This panel closes the right side of a cleaning robot between its front and rear shells, and 200 are needed a year. Measured from the robot's centre line and floor, with y forward, its outer face continues the shells on an 11,000 mm radius that reaches x = 253 at y = 60; the shells stop 0.5 mm short of seam lines at y = −292 and 387, the lid's edge runs 1 mm above a line from z = 879 at the rear over 883 at y = −160 to 820 in front, and a skirt bonded outside has its top edge at z = 373, 401 and 338 at the same places. The frame wall at x = 232 offers M5 threads at (y, z) = (−39, 507) and (364, 716), reached through 17 mm square screw cups, and an M3 thread at (−283, 604); a 68 mm loudspeaker sits behind (287, 665), the bumper's end slides 12 mm rearward from y = 387 below z = 338, and people lean on the panel and splash it.

The face curves in one direction only, by less than 6 mm over its length, so flat sheet will do. I rout and drill 4 mm ABS and bend it warm over a form, which needs no moulding tool at 200 a year; paint matches it to the shells. A laser won't do: it melts the edges of ABS, and the fumes contain hydrogen cyanide.

The front and rear edges stop 0.5 mm short of the seam lines, so each joint shows as a 1 mm gap. The foot runs 14 mm below the skirt's top edge and gives the skirt a strip to bond to. At the front lower corner that strip is cut back by 16.5 mm, or the bumper's end would strike it.

Two windows of 17.6 × 17.2 mm take the screw cups, and a 7 mm hole lets the small screw's head and key through. In front of the loudspeaker, 91 holes of 3.5 mm at 6 mm pitch let the sound out and leave 2.5 mm of sheet between them.

CAD program (CadQuery, mm):

```python
"""Right panel."""

import math
import cadquery as cq

HALF_WIDTH, WAIST_Y = 253, 60
SIDE_BOW = 11000
SKIN, SEAM, LAP = 4, 1, 14  # wall of the shell, width of a seam, lap of a skirt
REAR_SEAM_Y, FRONT_SEAM_Y = -292, 387
LID_SEAM = [(-470, 874), (-400, 875), (-292, 879), (-160, 883), (-60, 878), (160, 854), (313, 832), (387, 820), (440, 814), (500, 810)]  # y, z
SKIRT_LINE = [(-470, 336), (-440, 337), (-390, 346), (-292, 373), (-220, 393), (-160, 401), (-80, 396), (140, 369), (313, 347), (387, 338), (450, 330), (500, 328)]  # y, z
SPEAKER_AT, PIN_HOLE_AT = (287, 665), (-283, 604)  # y, z
CUP = 17
CUPS = [(-39, 507), (364, 716)]  # y, z
BUMPER_GAP = 1.5
REBATE_L = 17


def along(rows, y):
    """The height at y, on a curve that passes through the given rows and never overshoots them."""
    k = min(max(sum(r[0] <= y for r in rows) - 1, 0), len(rows) - 2)

    def rate(i):
        return (rows[i + 1][1] - rows[i][1]) / (rows[i + 1][0] - rows[i][0])

    def slope(i):
        p, q = rate(max(i - 1, 0)), rate(min(i, len(rows) - 2))
        return 2 * p * q / (p + q) if p * q > 0 else 0

    h = rows[k + 1][0] - rows[k][0]
    t = (y - rows[k][0]) / h
    return (1 + 2 * t) * (1 - t) ** 2 * rows[k][1] + t * (1 - t) ** 2 * h * slope(k) + t * t * (3 - 2 * t) * rows[k + 1][1] + t * t * (t - 1) * h * slope(k + 1)


def side_x(y, out=0):
    return HALF_WIDTH - SIDE_BOW + math.sqrt((SIDE_BOW + out) ** 2 - (y - WAIST_Y) ** 2)


def line_of(rows, lift=0):
    return [(y, along(rows, y) + lift) for y in range(rows[0][0], rows[-1][0] + 1, 10)]


def vent(at, rings, pitch):
    """Places of the holes of a six-sided perforated patch."""
    return [(at[0] + pitch * (i + j / 2), at[1] + pitch * j * math.sqrt(3) / 2) for i in range(-rings, rings + 1) for j in range(-rings, rings + 1) if abs(i + j) <= rings]


# The bowed upright wall between the seams
y0, y1 = REAR_SEAM_Y + SEAM / 2, FRONT_SEAM_Y - SEAM / 2
wall = (
    cq.Workplane("XY")
    .moveTo(side_x(y0, -SKIN), y0)
    .lineTo(side_x(y0), y0)
    .threePointArc((side_x(WAIST_Y), WAIST_Y), (side_x(y1), y1))
    .lineTo(side_x(y1, -SKIN), y1)
    .threePointArc((side_x(WAIST_Y, -SKIN), WAIST_Y), (side_x(y0, -SKIN), y0))
    .close()
    .extrude(950)
)

# The side view between the lid and the skirt, with the speaker's holes and the pin hole
top, foot = line_of(LID_SEAM), line_of(SKIRT_LINE, -LAP)
side_view = (
    cq.Workplane("YZ")
    .spline(top)
    .lineTo(*foot[-1])
    .spline(foot[-2::-1], includeCurrent=True)
    .close()
    .pushPoints(vent(SPEAKER_AT, 5, 6))
    .circle(3.5 / 2)
    .pushPoints([PIN_HOLE_AT])
    .circle(7 / 2)
    .extrude(300)
)

cup_windows = (
    cq.Workplane("YZ")
    .pushPoints(CUPS)
    .rect(CUP + 0.6, CUP + 0.2)
    .extrude(300)
    .edges("|X")
    .fillet(5)
)

# The room in the side view that the bumper's end slides into
bumper_top = along(SKIRT_LINE, FRONT_SEAM_Y) + BUMPER_GAP
bumper_way = (
    cq.Workplane("YZ")
    .center(FRONT_SEAM_Y, bumper_top / 2)
    .rect(2 * REBATE_L, bumper_top)
    .extrude(300)
    .edges("|X")
    .fillet(5)
)

result = wall.intersect(side_view).cut(cup_windows).cut(bumper_way)
```
